We need a sealed housing for the valve control board of a demolition robot. Two go on each machine, 500 a year. It is hosed down, shaken by a breaker and exchanged unopened by fitters.

Sizes are from the middle of its mounting face. The board is 140 x 86 x 1.6 mm, held by six M3 screws at 0 and ±63 mm along and ±36 mm across, on 4 mm spacers. A flat lid closes the top, on flange sealant that keeps it shut when the screws are out. M5 screws pass down through lid and housing into threads at ±78 mm along and ±43 mm across.

Each end takes a 26-pole sealed socket. Its body is 43.6 x 19.6 mm with 6 mm corner radii and reaches 12 mm in. Its flange is 70 x 30 mm, with M4 screws 60 mm apart. The socket's leads drop on to the board from above.

Water must have no way in except past a seal, so every screw that enters the inside ends in a blind hole. I mill the case from a block of 6061-T6. At 500 a year a die-casting tool is hard to earn back, and milling gives flat seal faces directly.

The block is 170 x 100 x 50 mm with a 146 x 92 mm pocket, 3 mm clear of the board all round. The long walls are 4 mm. The end walls are 12 mm, as deep as the socket's body, and they also hold the four M5 holes outside the pocket. The M4 holes stop 2.4 mm short of the inside.

The floor is 10 mm, so that M3 holes drilled 7.5 mm deep leave 2.5 mm closed beneath. The sockets sit 32 mm up. Their openings start 6.4 mm above the board, and their flanges stay 3 mm below the lid's joint. The case is anodised.

The model, in build123d:

```python
"""Module case."""

from build123d import *

PITCH = {3: 0.5, 4: 0.7, 5: 0.8, 6: 1, 8: 1.25, 10: 1.5, 12: 1.75, 16: 2}
CLEAR = {3: 3.4, 4: 4.5, 5: 5.5, 6: 6.6, 8: 9, 10: 11, 12: 13.5, 16: 17.5}
CASE_X = 170
CASE_Y = 100
CASE_H = 50
CASE_FLOOR = 10
SOCKET_Z, SOCKET_HOLE, SOCKET_SCREWS, SOCKET_TAP = 32, (44, 20, 6), 60, 7.5  # a sealed connector in each end
SOCKET_IN = 12
CASE_SCREWS = [(x, y) for x in (-78, 78) for y in (-43, 43)]
BOARD_TAP = 6
BOARD_X = 140
BOARD_Y = 86
CASE_POCKET = (BOARD_X + 6, BOARD_Y + 6)
BOARD_SCREWS = [(x, y) for x in (-63, 0, 63) for y in (-36, 36)]
DOWN = (Align.CENTER, Align.CENTER, Align.MAX)


def holes(points, diameter):
    """Round holes in the sketch that is being drawn."""
    with Locations(*points):
        Circle(diameter / 2, mode=Mode.SUBTRACT)


def drilled(places, diameter, depth):
    """Holes into the part that is being built, down the z axis of each place."""
    with Locations(*places):
        Cylinder(diameter / 2, depth, align=DOWN, mode=Mode.SUBTRACT)


def tapped(places, size, depth):
    """Blind tapped holes, drilled three pitches deeper than the thread."""
    drilled(places, size, depth)
    drilled(places, tap_drill(size), depth + 3 * PITCH[size])


def tap_drill(size):
    return round(size - PITCH[size] + 0.01, 1)


def about(half):
    return -half, half


def socket_spot(way):
    """On one end of a case: z points out of it and y up."""
    return Plane((way * CASE_X / 2, 0, SOCKET_Z), x_dir=(0, way, 0), z_dir=(way, 0, 0)).location


with BuildPart() as part:
    with BuildSketch():
        RectangleRounded(CASE_X, CASE_Y, 8)
        holes(CASE_SCREWS, CLEAR[5])
    extrude(amount=CASE_H)
    with BuildSketch(Plane.XY.offset(CASE_FLOOR)):
        RectangleRounded(*CASE_POCKET, 7)
    extrude(amount=CASE_H, mode=Mode.SUBTRACT)
    tapped([(x, y, CASE_FLOOR) for x, y in BOARD_SCREWS], 3, BOARD_TAP)
    for way in (-1, 1):
        with BuildSketch(Plane(socket_spot(way))):
            RectangleRounded(*SOCKET_HOLE)
        extrude(amount=-SOCKET_IN, mode=Mode.SUBTRACT)
        tapped([socket_spot(way) * Pos(x, 0, 0) for x in about(SOCKET_SCREWS / 2)], 4, SOCKET_TAP)

result = part.part
```
